This earthed flange fixes a 16 kA bushing to a tank and joins two porcelain shells. Heights from the lower shell seat; angles from the test tap.

- Tank: gasket face at 27, opening 360, twelve M16 studs on a 425 circle, the first at 15°.
- Shells on seats at 0 and 90: bore 292 ± 3%, outside 334; 1 mm cushions, O-rings 304 × 7; centred by paper liners, wound on the spigots to suit each bore.
- Insulating core, 260 diameter, passes through with oil round it.
- Tap at height 75, face 179 from the axis: M20 × 1.5 body, 14 long; bush 13.9 diameter to 30 deep, sealed by an O-ring in a 14 bore, with a 12.6 × 7.6 key below.
- Earthing: M8 at 0°, M12 at 120° and 240°.
- Nameplate at −102°, height 74, two 3 mm pins.
- Clamp 76 kN; 2 bar; 3,150 N sideways at 463.
- Outdoors; 300 a year.

The flange encircles 16 kA, so magnetic steel would heat. Aluminium A356, sand cast, gives plate, collars and tap boss in one piece without cutting them from a thick blank.

The plate is 470 mm across, which leaves 13.5 mm outside the 18 mm stud holes. It is 30 thick, so the M12 holes in its rim keep 9 mm above and below. Spot faces give the nuts a flat seat on the cast top.

The lower collar, 342 mm, enters the opening. The upper one has 1.5° draft, and the boss runs down to the plate so the pattern lifts out.

Spigots of 281 mm clear the smallest fired bore. The end grooves are 4.5 deep and squeeze the seals 21%.

The tap port narrows through a cone that leads the bush's O-ring into its 14 mm bore. A 13 × 8 slot in the floor stops the bush turning. About 2.3 mm of metal remains between port and upper groove, the thinnest place.

The part in CadQuery (millimetres):

```python
"""Flange."""

from math import radians, tan
import cadquery as cq

EDGE = 1.5  # chamfer of rims
END_GROOVE_R0, END_GROOVE_R1, END_GROOVE_DEPTH = 149.5, 158.5, 4.5  # the outer wall grips its ring
SPIGOT_R, SPIGOT_H = 140.5, 10  # leaves room for a liner in the smallest fired bore
FLANGE_H, PLATE_R, PLATE_Z, PLATE_T = 90, 235, 27, 30
PLATE_TOP = PLATE_Z + PLATE_T
COLLAR_R, COLLAR_DRAFT, COLLAR_FILLET = 171, 1.5, 3
FLANGE_BORE_R = 137
BOLTS, BOLT_START, BOLT_CIRCLE, BOLT_HOLE, SPOT_D, SPOT_DEPTH = 12, 15, 425, 18, 32, 1.5  # M16 tank studs
BOSS_FACE, BOSS_ROOT, BOSS_W, BOSS_ROOT_W, BOSS_TOP, BOSS_CORNER = 179, 165, 34, 64, 89, 14
EARTH_Z = 49  # set down from the rim's top edge to leave a wall over the thread
EARTH_SCREW_D = 8
EARTH_CORE_D = 6.8
EARTH_DEPTH = 16
STRAP_ANGLES, STRAP_SEAT_D, STRAP_SEAT_DEPTH = (120, 240), 25, 0.5  # flat and bare under the earth strap's lug
LABEL_ANGLE = -102
LABEL_Z = 74
LABEL_T = 0.8
RIVET_ARC = 22
RIVET_D = 3
RIVET_DEPTH = 8
M12 = 12
M12_CORE = 10.2
M12_DEPTH, RUN_OUT = 24, 6  # a blind thread, and what is drilled past one
FINE_PITCH = 1.5
CORE_R = 130
TAP_Z = 75
TAP_D = 20
PORT_D, PORT_THREAD, PORT_CONE, PORT_DEPTH = 14, 15.5, (18, 22), 30  # the cone leads the bush's O-ring into its bore
KEY_L = 13
KEY_W = 8


def radial(angle, r, z):
    """A place on the side, turned from the front by angle: its z points outward, its y upward."""
    turn = cq.Location(cq.Vector(0, 0, 0), cq.Vector(0, 0, 1), angle)
    return turn * cq.Location(cq.Vector(0, -r, z), cq.Vector(1, 0, 0), 90)


def collar_r(z):
    """Radius of the flange's drafted upper collar."""
    return COLLAR_R - (z - PLATE_TOP) * tan(radians(COLLAR_DRAFT))


def rim(r, z0, z1):
    """Section of a rim with both edges chamfered, from the bottom up."""
    return [(r - EDGE, z0), (r, z0 + EDGE), (r, z1 - EDGE), (r - EDGE, z1)]


def band(r0, r1, z0, z1):
    """Section of a plain ring or groove."""
    return [(r0, z0), (r1, z0), (r1, z1), (r0, z1), (r0, z0)]


def end_groove(z, way):
    """Section of the O-ring groove in a face at z that looks up (1) or down (-1)."""
    return band(END_GROOVE_R0, END_GROOVE_R1, z - way * END_GROOVE_DEPTH, z)


LABEL_R = collar_r(LABEL_Z)
LABEL_PLACE = radial(LABEL_ANGLE, LABEL_R, LABEL_Z) * cq.Location(
    cq.Vector(0, 0, 0), cq.Vector(1, 0, 0), -COLLAR_DRAFT)
RIVET_PLACES = [
    cq.Location(cq.Vector(0, 0, -LABEL_R), cq.Vector(0, 1, 0), side * RIVET_ARC / 2)
    * cq.Location(cq.Vector(0, 0, LABEL_R + LABEL_T))
    for side in (-1, 1)]
STRAP_PLACES = [radial(a, PLATE_R, PLATE_Z + PLATE_T / 2) for a in STRAP_ANGLES]
FLANGE_UNDERSIDE = [
    (SPIGOT_R, -SPIGOT_H), (SPIGOT_R, 0), (COLLAR_R - EDGE, 0), (COLLAR_R, EDGE), (COLLAR_R, PLATE_Z),
    *rim(PLATE_R, PLATE_Z, PLATE_TOP)]


def tap_boss():
    height = BOSS_TOP - PLATE_TOP
    root, face = (
        cq.Sketch().trapezoid(w, height, 90 - 2 * COLLAR_DRAFT).vertices(">Y").fillet(BOSS_CORNER).reset()
        for w in (BOSS_ROOT_W, BOSS_W))
    return (
        cq.Workplane(cq.Plane(radial(0, BOSS_ROOT, PLATE_TOP + height / 2)))
        .placeSketch(root, face.moved(cq.Location(cq.Vector(0, 0, BOSS_FACE - BOSS_ROOT))))
        .loft()
    )


section = (
    cq.Sketch()
    .polygon([
        (FLANGE_BORE_R, -SPIGOT_H), *FLANGE_UNDERSIDE, (COLLAR_R, PLATE_TOP), (collar_r(FLANGE_H), FLANGE_H),
        (SPIGOT_R, FLANGE_H), (SPIGOT_R, FLANGE_H + SPIGOT_H), (FLANGE_BORE_R, FLANGE_H + SPIGOT_H),
        (FLANGE_BORE_R, -SPIGOT_H)])
    .vertices(cq.selectors.NearestToPointSelector((COLLAR_R, PLATE_TOP, 0)))
    .fillet(COLLAR_FILLET)
    .reset()
)
for z, way in ((0, -1), (FLANGE_H, 1)):
    section = section.polygon(end_groove(z, way), mode="s")

flange = cq.Workplane("XZ").placeSketch(section).revolve(360, (0, 0, 0), (0, 1, 0)).union(tap_boss())

flange = (
    flange.copyWorkplane(cq.Workplane("XY", origin=(0, 0, PLATE_TOP)))
    .polarArray(BOLT_CIRCLE / 2, BOLT_START, 360, BOLTS)
    .cboreHole(BOLT_HOLE, SPOT_D, SPOT_DEPTH)
)

# tap port
port = cq.Workplane(cq.Plane(radial(0, BOSS_FACE, TAP_Z)))
port_cone = cq.Solid.makeCone(
    PORT_D / 2, (TAP_D - FINE_PITCH) / 2, PORT_CONE[1] - PORT_CONE[0],
    cq.Vector(0, 0, -PORT_CONE[1]), cq.Vector(0, 0, 1))
flange = (
    flange.copyWorkplane(port).hole(TAP_D, PORT_THREAD)
    .copyWorkplane(port).hole(TAP_D - FINE_PITCH, PORT_CONE[0])
    .copyWorkplane(port).cutEach(lambda loc: port_cone.moved(loc), True)
    .copyWorkplane(port).hole(PORT_D, PORT_DEPTH)
    .copyWorkplane(port).slot2D(KEY_L, KEY_W).cutBlind(CORE_R - BOSS_FACE)
)

earth = cq.Workplane(cq.Plane(radial(0, PLATE_R, EARTH_Z)))
flange = (
    flange.copyWorkplane(earth).hole(EARTH_SCREW_D, EARTH_DEPTH)
    .copyWorkplane(earth).hole(EARTH_CORE_D, EARTH_DEPTH + RUN_OUT)
)

# for the tank's earth strap
for place in STRAP_PLACES:
    strap = cq.Workplane(cq.Plane(place))
    flange = (
        flange.copyWorkplane(strap).cboreHole(M12, STRAP_SEAT_D, STRAP_SEAT_DEPTH, M12_DEPTH)
        .copyWorkplane(strap).hole(M12_CORE, M12_DEPTH + RUN_OUT)
    )

for place in RIVET_PLACES:
    rivet = cq.Workplane(cq.Plane(LABEL_PLACE * place))
    flange = flange.copyWorkplane(rivet).hole(RIVET_D, RIVET_DEPTH)

result = flange
```
